- Right side of a stackable laboratory detector's cabinet; it ties top cover to base. 1,500 a year.
- Datum (mm): x from the middle, y from the front, z from the bench.
- Limits: x 172.5, y 435. Front cover ends at y 10, base at z 15.5; top cover starts at z 124.5; the sides of both stand at x 162.5. Steel case ends at x 155.
- Lugs of both trays, x 160.2 to 162.3, have windows 9.2 high at z 25 and 115, spanning y 69.6 to 72 and 398 to 400.4.
- The front cover's release ear, radius 20 about y 10.4, z 70, swings inward. Its barb (z 66 to 74) reaches x 169, face at y 33, and must catch. Tongues at z 45 and 95 end at x 162.5 and need centring.
- 1/16 inch tubes leave near y 30, z 108.
- Lamp air leaves here; drips stay out.
- Lifted by the top cover, 12 kg hangs on four windows: 29 N each.
- Mains equipment inside.

Two trays must be held together, while air, tubes and a release ear pass through. Injection moulding gives hooks and openings in one piece, and PC-ABS V0 resists flame near mains equipment. The skin is 2.5 mm thick. Its edges turn in to x 162.7, which leaves the cover's tongues 0.2 mm.

Four hooks, 2 × 9 mm at the root and 13 mm long, snap into the windows. Each bends 0.5 mm on the way in, a strain of 1.5 × 2 × 0.5 / 10² = 1.5%. Lifting loads their tall side: 29 N × 9 mm / 27 mm³ = 10 MPa.

The ear's notch has a radius of 20.6 mm outside. Round it a half ring stands in to x 168. Without it the barb, reaching x 169, would pass under the skin at x 170.

The 33 air slots, 5 × 4 mm, go through the bottom edge, where drips from above can't fall in. The 12 mm tube slot is open at the front, so tubes are laid in from there.

The model, in build123d:

```python
"""Right panel."""

from build123d import *

WIDTH, DEPTH, HEIGHT = 345, 435, 140
HALF, MID = WIDTH / 2, HEIGHT / 2
WALL, DRAFT = 2.5, 1
INNER_R, SHUT_OFF = WALL / 2, 3  # inside corners; lean of faces along which cavity and core shut
BAND = (16.5, 123.5)  # front cover and side panels
SHELL_X = 162.5
LUG_X = (160.2, 162.3)
HOOKS, HOOK_Z, HOOK_W, HOOK_TIP, HOOK_NECK = ((70, -1), (400, 1)), 115, 9, 157, 0.3  # y and side of each barb
SIDE_X, SEAM_Y = SHELL_X + 0.2, 10.4
TUBE_SLOT_Y, TUBE_SLOT_Z, TUBE_SLOT_W = 37, 108, 12
AIR_Y, AIR_PITCH, AIR_SLOTS = 122, 7.5, 33
EAR_R = 20
BARB_Y = 33
CATCH_X = 168


def about(middle, size):
    return middle - size / 2, middle + size / 2


CUT = Mode.SUBTRACT


def level(z):
    return Plane.XY.offset(z)


def side(x):
    return Plane.YZ.offset(x)


def outline(points, r=0):
    with BuildSketch() as sketch:
        Polygon(*points, align=None)
        if r:
            fillet(sketch.vertices(), r)
    return sketch.sketch


def rect(u, v, r=0):
    (u0, u1), (v0, v1) = sorted(u), sorted(v)
    return outline([(u0, v0), (u1, v0), (u1, v1), (u0, v1)], r)


def discs(d, *points):
    with BuildSketch() as sketch:
        with Locations(*(points or [(0, 0)])):
            Circle(d / 2)
    return sketch.sketch


def prism(sketch, plane, depth, draft=0):
    """A sketch extruded from a plane, narrowing by the draft."""
    with BuildPart() as solid:
        extrude(sketch, abs(depth), dir=(0, 0, 1), taper=draft)
        if depth < 0:
            mirror(about=Plane.XY, mode=Mode.REPLACE)
    return plane.location * solid.part


def hollow(sketch, plane, depth, draft=DRAFT):
    """The inside of a moulding, its floor rounded into its walls."""
    with BuildPart() as room:
        add(prism(sketch, plane, depth, draft))
        fillet(room.faces().sort_by(Axis(plane.origin, plane.z_dir * depth))[-1].edges(), INNER_R)
    return room.part


def side_hollow():
    return hollow(rect((SEAM_Y + WALL, DEPTH - WALL), (BAND[0] + WALL, BAND[1] - WALL), 1.5), side(SIDE_X), HALF - WALL - SIDE_X)


def side_notches():
    ear = discs(2 * EAR_R + 1.2, (SEAM_Y, MID))
    slot = rect((0, TUBE_SLOT_Y), about(TUBE_SLOT_Z, TUBE_SLOT_W), TUBE_SLOT_W / 2 - 0.5)
    return [prism(notch, side(HALF), SIDE_X - HALF, SHUT_OFF) for notch in (ear, slot)]


def hook_notch(y, barb):
    return rect((LUG_X[0] - 0.1, SIDE_X), (y + barb * HOOK_NECK, y + barb * 3))


def air_slots():
    """Slots in the bottom edge, through which the lamp's air leaves."""
    with BuildSketch() as row:
        with Locations(*[(SIDE_X + 4.3, AIR_Y + k * AIR_PITCH) for k in range(AIR_SLOTS)]):
            Rectangle(5, 4)
    return prism(row.sketch, level(BAND[0] - 1), WALL + 2)


inner = HALF - WALL
with BuildPart() as panel:
    add(prism(rect((SEAM_Y, DEPTH), BAND, 1.5), side(SIDE_X), HALF - SIDE_X, DRAFT))
    fillet(panel.faces().sort_by(Axis.X)[-1].edges(), 1)
    add(side_hollow(), mode=CUT)
    rim = discs(2 * (BARB_Y - SEAM_Y - 0.2), (SEAM_Y, MID)) & rect((SEAM_Y + 1, DEPTH), BAND)
    add(prism(rim, side(inner), CATCH_X - inner))  # the cover's barb catches behind this rim
    add(side_notches(), mode=CUT)
    for y, barb in HOOKS:
        ramp = outline([(HOOK_TIP, y - barb * 0.1), (HOOK_TIP + 2.5, y + barb), (HOOK_TIP, y + barb)])
        for z in (HOOK_Z, HEIGHT - HOOK_Z):
            add(prism(rect(about(y, 2), about(z, HOOK_W)), side(inner), HOOK_TIP - inner, 0.5))
            add([prism(s, level(z - HOOK_W / 2), HOOK_W) for s in (hook_notch(y, barb), ramp)], mode=CUT)
    add(air_slots(), mode=CUT)

result = panel.part
```
